Needed: the piece at the lower end of a toy robot's hollow acetal neck spindle. It takes drive from the neck gear, lets go when a child holds the head, runs in the lower bearing, and ends the head's turn.

Heights are from the spindle's lower end.
- Spindle: 12.35 in diameter at 6.9, with flats 11.15 apart there, facing front and rear. From there down, both narrow by 0.6° a side. Above that it is 12.6 round. A cable runs through its bore, and the cable's plug must pass it. Its end can have spare length.
- Bearing ring: 17.15 bore at its top, narrowing downward by 0.6° a side, 20 outside, top at 2.7.
- Gear: its underside is at 7.1 and will be shaped to match yours. A spring under a shoulder of the spindle presses it down with 4.8 N, and with 1.2 N more for each millimetre of lift. In a slip the spring's end rubs on that shoulder, at a mean radius of 7.2. The gear may lift 1.4. It should slip near 50 mN·m.
- Stops: posts 12 to the left and right of the axis, 2.6 wide, up to 6.1 high, with faces 2.4 behind the axis. The head turns ±90°.
- Switch leaf: 13.2 in front, at height 4.6, pressed when the head faces forward.

A child may twist the head against the stops with 0.5 N·m. 100,000 a year.

The gear rubs on this piece and the bearing ring carries it, so it is moulded in acetal.

Four ramps on the top face do the slipping. They rise 1.1 mm at about 31°, inside the 1.4 mm that the gear may lift. At a mean radius of 8.2 mm and a friction of 0.2, 4.8 × 8.2 × tan 42.7° gives 36 mN·m at the ramps. The spring's end adds 0.2 × 4.8 × 7.2 = 7, so the slip starts at 43 mN·m.

The clutch lets go only at the crest. The spring then gives 6.1 N, so the ramps take 46 mN·m and the spring's end 0.2 × 6.1 × 7.2 = 9 more: 55 in all, near the 50 that is asked. That is why each ramp's foot is 4.2 mm wide. A foot of 3.2 mm would make the slope 40°, and the clutch would let go only at 71 mN·m.

Below the 19.4 mm disc, a 17 mm hub runs in the ring with 0.15 mm of play. The disc stays 0.4 mm above the ring.

One lug serves both stops and switch. It is 4 mm wide, 3 high and reaches 14 mm from the axis. It presses the leaf at centre and meets the posts about 2° past 90. A twist of 0.5 N·m puts 42 N on it, or about 12 MPa at its root.

With a cable in the bore there is no place for a central screw. The spindle's spare end is staked hot into a recess of 13.8 × 0.8 mm.

CAD program (CadQuery, mm):

```python
"""Clutch collar. Staked on the spindle's flats. Its hub runs in the bearing ring; its lug meets the stop posts, and presses the switch leaf.
The spindle's lower end is at z = 283.6, and the front is toward -y."""

import math
import cadquery as cq

DRAFT = 0.6
SPINDLE_D = (16, 12.8)
SPINDLE_KEY = (12.4, 11.2)
SPINDLE_Z = (283.6, 302.2, 313, 315.5)
NECK_GEAR_Z = (290.7, 294)
CLUTCH_R, CLUTCH_Z, CLUTCH_LUG, CLUTCH_DOGS, STAKE = 9.7, 286.7, (2, 14), (7, 2.4), (13.8, 0.8)
CLUTCH_HUB = 17


def lean(height, degrees=DRAFT):
    return abs(height) * math.tan(math.radians(degrees))


def keyed_end(key, z0, z1):
    """A shaft's end with two flats; key is its diameter and its width across them at z0."""
    r, flat = key[0] / 2, key[1] / 2
    by = lean(z1 - z0)
    pin = (
        cq.Workplane("XZ")
        .polyline([(0, z0), (r, z0), (r - by, z1), (0, z1)])
        .close()
        .revolve(360, (0, 0, 0), (0, 1, 0))
    )
    flats = (
        cq.Workplane("YZ")
        .polyline([(-flat, z0), (flat, z0), (flat - by, z1), (by - flat, z1)])
        .close()
        .extrude(key[0], both=True)
    )
    return pin.intersect(flats)


def clutch_dogs(z):
    """Four ramps on the clutch's face: a jammed head lifts the gear over them against the spring."""
    r, long = CLUTCH_DOGS
    ramp = (
        cq.Workplane("YZ", origin=(r, 0, z))
        .polyline([(-2.1, 0), (2.1, 0), (0.3, 1.1), (-0.3, 1.1)])
        .close()
        .extrude(long)
    )
    return [ramp.rotate((0, 0, 0), (0, 0, 1), 45 + 90 * k) for k in range(4)]


end, top = SPINDLE_Z[0], NECK_GEAR_Z[0]

# Hub and collar
collar = (
    cq.Workplane("XZ")
    .polyline([
        (0, end),
        (CLUTCH_HUB / 2 - lean(CLUTCH_Z - end), end),
        (CLUTCH_HUB / 2, CLUTCH_Z),
        (CLUTCH_R, CLUTCH_Z),
        (CLUTCH_R - lean(top - CLUTCH_Z), top),
        (0, top),
    ])
    .close()
    .revolve(360, (0, 0, 0), (0, 1, 0))
    .faces("<Z")
    .edges()
    .chamfer(0.3)
)

# Lug and dogs
lug = (
    cq.Workplane("XY", origin=(0, -CLUTCH_LUG[1] / 2, CLUTCH_Z))
    .rect(2 * CLUTCH_LUG[0], CLUTCH_LUG[1])
    .extrude(3)
    .edges("|Z")
    .fillet(1.8)
)
collar = collar.union(lug)
for dog in clutch_dogs(top):
    collar = collar.union(dog)

# Keyed bore, with a round relief at the top and the stake's recess at the lower end
relief = cq.Workplane("XY", origin=(0, 0, top - 0.2)).circle(SPINDLE_D[1] / 2).extrude(0.2)
stake = cq.Workplane("XY", origin=(0, 0, end)).circle(STAKE[0] / 2).extrude(STAKE[1])
collar = collar.cut(keyed_end(SPINDLE_KEY, top - 0.2, end)).cut(relief).cut(stake)

result = collar
```
